A die spring that tensions a cart's track needs a seat on the edge of a 2 mm side plate, and something to keep it straight. The edge is the floor of a 15 mm wide notch, split by a 5.5 mm slot through which an M5 stud slides. The spring is 13.5 mm outside and 7.3 mm inside, 22 mm long as fitted, with a rate of 22.9 N/mm and a free length of 30 mm. A nut with a 10 mm washer compresses it from the far end. It may shorten by 4 mm more and no further, at 275 N. The place is wet and dirty; 400 are needed a year.

One turned sleeve does three jobs: it seats the spring, guides it and ends its stroke.

A 12 mm flange, 1 mm thick, bridges the slot and bears on the plate's edge at both sides. It fits the 15 mm notch with room to spare. The body is 7 mm in diameter, the rod size for this spring, and leaves 0.15 mm all round inside it. The 5.2 mm bore lets the M5 stud slide.

The body is 18 mm long beyond the flange. The fitted spring is 22 mm, so the nut's washer meets the sleeve after exactly 4 mm. The spring is then compressed 12 mm, 40% of its free length, and cannot be crushed further.

I turn it from 303 bar, which resists rust on the sliding bore. Small chamfers at both ends lead the stud in.

CAD program (CadQuery, mm):

```python
"""Spring guide. Its flange seats the spring on the side plate's edge. The stud slides in it, and the nut's washer meets it at the end of the stroke."""

import cadquery as cq

EDGE = 0.4  # twice the sleeve's lead-in chamfer
STROKE = 4
SPRING_LENGTH = 22
SPRING_GUIDE_D, SPRING_GUIDE_BORE, SPRING_CAP_D, SPRING_CAP = 7, 5.2, 12, 1


def sleeve(bore, *steps):
    """A turned sleeve along Z from 0: steps are (diameter, length); both ends have a lead-in, outside and in the bore."""
    piece = cq.Workplane("XY")
    for d, length in steps:
        piece = piece.circle(d / 2).extrude(length).faces(">Z").workplane()
    return piece.hole(bore).faces("<Z or >Z").edges().chamfer(EDGE / 2)


result = sleeve(SPRING_GUIDE_BORE, (SPRING_CAP_D, SPRING_CAP), (SPRING_GUIDE_D, SPRING_LENGTH - STROKE))
```
